The pressure foot of a robot's drilling head is taken off by hand at every drill change. Design the part that holds it on; four a year. Lengths run forward from the end face of the head's nose.

The nose has an external M90 × 2 thread, which reaches back 14 mm from that face. The foot sits on a short taper on the nose, and has a flange 86 mm in diameter from 0 to 10 mm, then a round body of 78 mm. A chip pipe leaves the body's side, its near edge 29 mm ahead of the face, and bends back into a snout beside the nose, its near side 67 mm from the axis. The part stays on the foot when undone, and must come free of the thread without touching the pipe. In work the foot is pressed back against the nose with 400 N. Aluminium chips and gloved hands are usual.

The foot must be drawn evenly onto its taper, which suits a ring nut with an inward lip. I turn it from C45 bar, 106 mm in diameter, with thread and lip seat cut in one chucking so that it pulls square.

The lip is 6 mm thick with a 79 mm bore. It slides over the 78 mm body and bears on the outer 3.5 mm of the flange. The skirt reaches 10 mm back over the nose, so five turns free it. That is enough thread for a joint that work only pushes together.

The ring's front is at 16 mm. Unscrewed, it moves 10 mm forward to 26 mm, still about 3 mm short of the chip pipe. A relief ends the thread under the lip.

The outside is knurled for gloves. Four 6.5 mm holes, 4 mm deep, take a pin spanner for the last pull.

The model, in FreeCAD:

```python
"""Foot ring."""

import math
import FreeCAD as App
import Part
from FreeCAD import Vector


def tan(degrees):
    return math.tan(math.radians(degrees))


NOSE_THREAD = (90, 14)
NOSE_PITCH = 2
FOOT_BODY_D = 78
FOOT_FLANGE = (86, 10)
RING_NUT_D, RING_NUT_LIP, RING_NUT_SKIRT, SPANNER_HOLE = 106, 6, 10, (6.5, 4)


def half_section(*points):
    """Radius and height of a turned shape."""
    corners = [Vector(r, 0, z) for r, z in points]
    return Part.Face(Part.makePolygon(corners + corners[:1]))


def turned(*points):
    return half_section(*points).revolve(Vector(0, 0, 0), Vector(0, 0, 1), 360)


def dowel_holes(places, d, depth):
    """Blind holes, with the drill's point under them; here they take the spanner's pin, and need no reaming."""
    # the tool stands 1 mm proud of the surface
    hole = turned((0, 1), (d / 2, 1), (d / 2, -depth), (0, -depth - d / 2 / tan(59)))
    return [hole.transformed(place.toMatrix()) for place in places]


def round_about(r, z, count):
    """So many places that look outward from the z axis."""
    outward = App.Placement(Vector(r, 0, z), App.Rotation(Vector(0, 1, 0), 90))
    return [App.Placement(Vector(0, 0, 0), App.Rotation(Vector(0, 0, 1), 360 * (k + 0.5) / count)) * outward
            for k in range(count)]


def ring_nut_outline():
    """Radius and height, from the nose's face; a relief ends the thread under the lip."""
    r, thread, bore, seat = RING_NUT_D / 2, NOSE_THREAD[0] / 2, FOOT_BODY_D / 2 + 0.5, FOOT_FLANGE[1]
    low, high, relief = -RING_NUT_SKIRT, seat + RING_NUT_LIP, seat - 2 * NOSE_PITCH
    return [(thread + 0.5, low), (r - 1, low), (r, low + 1), (r, high - 1), (r - 1, high), (bore, high), (bore, seat), (thread + 0.5, seat), (thread + 0.5, relief), (thread, relief), (thread, low + 0.5)]


def spanner_holes():
    return round_about(RING_NUT_D / 2, FOOT_FLANGE[1], 4)


def make_foot_ring():
    """A ring nut, captive on the foot: five turns free it, and lay the collet nut open. It is tightened with a DIN 1810 B pin spanner. Its knurl is left plain"""
    nut = turned(*ring_nut_outline())
    for hole in dowel_holes(spanner_holes(), *SPANNER_HOLE):
        nut = nut.cut(hole)
    return nut


result = make_foot_ring()
Part.show(result)
```
